This is the outer body of a marking machine's striking solenoid, 1,200 a year. It houses the coil, closes the magnetic path round it and leads off its heat, up to 30 W while striking. Most of that goes on through the aluminium cap on its upper rim to the slide and the carriage; all together shed 21 W with the coil at 110 °C in a room of 25 °C, so the strongest blow may strike only half the time. Datum: its lower face and the striker's axis. Inside lie, from below, a steel disc 35.9 mm across and 2 thick, a bobbin 35 across and 21 high, and a steel ring 6 thick with an M38 x 1 thread that clamps the stack. A nose screws in from below, M16 x 1, and reaches 5 mm up, held against loosening by an O-ring of 16 mm bore and 1.5 mm cord to be squeezed to 1.2 mm. The leads leave through a rubber bush for a 6 mm hole at height 21. The path must carry the flux of a 14 mm iron plunger. A carriage behind it limits the radius to 21.5 mm. Recoil is 60 N.

Flux, heat and clamping all ask for a plain steel cup, so I turn one from free-cutting bar, 42 mm across and 34 high, and nickel plate it.

The bore is 36 mm, which leaves a 3 mm wall. Its section is π x 39 x 3 = 368 mm², against 154 mm² for the plunger, so the wall does not choke the flux. Even at the thread relief, 38.2 mm across, 239 mm² remain.

The floor is 5 mm thick and takes the nose's M16 x 1 thread. A counterbore in it, 19.5 mm across and 1.2 deep, holds the O-ring and sets its squeeze. The top 6 mm are threaded M38 x 1 for the clamping ring, with a 2 mm relief below for the threading tool. Floor to ring leaves 23 mm, the height of disc and bobbin. The 6 mm lead hole is drilled through the side at height 21.

The model, in CadQuery:

```python
"""Coil shell."""

import math
import cadquery as cq

BARREL = 42
SHELL_Z = 129
SHELL_H = 34
SHELL_FLOOR = 5
SHELL_BORE = 36
SHELL_THREAD = 38
NOSE_THREAD = 16
LEAD_Z, LEAD_ANGLE, LEAD_HOLE = 150, 165, 6
TOP_POLE_T = 6
NOSE_RING_ROOM = 19.5
NOSE_RING_DEPTH = 1.2


def turned(*outline):
    """Revolves an outline of radii and heights about z."""
    return cq.Workplane("XZ").polyline(outline).close().revolve(360, (0, 0, 0), (0, 1, 0))


LEAD_WAY = (math.cos(math.radians(LEAD_ANGLE)), math.sin(math.radians(LEAD_ANGLE)), 0)
THREAD_RELIEF = 2

r, thread, bore, run_out = BARREL / 2, SHELL_THREAD / 2, SHELL_BORE / 2, SHELL_H - TOP_POLE_T
shell = turned((NOSE_THREAD / 2, 0), (r - 1, 0), (r, 1), (r, SHELL_H - 0.3), (r - 0.3, SHELL_H), (thread, SHELL_H), (thread, run_out), (thread + 0.1, run_out),
               (thread + 0.1, run_out - THREAD_RELIEF), (bore, run_out - THREAD_RELIEF), (bore, SHELL_FLOOR), (NOSE_THREAD / 2, SHELL_FLOOR))

lead_plane = cq.Plane(origin=(r * LEAD_WAY[0], r * LEAD_WAY[1], LEAD_Z - SHELL_Z), xDir=(0, 0, 1), normal=LEAD_WAY)
shell = shell.cut(cq.Workplane(lead_plane).circle(LEAD_HOLE / 2).extrude(-5))
shell = shell.cut(cq.Workplane("XY").circle(NOSE_RING_ROOM / 2).extrude(NOSE_RING_DEPTH))

result = shell
```
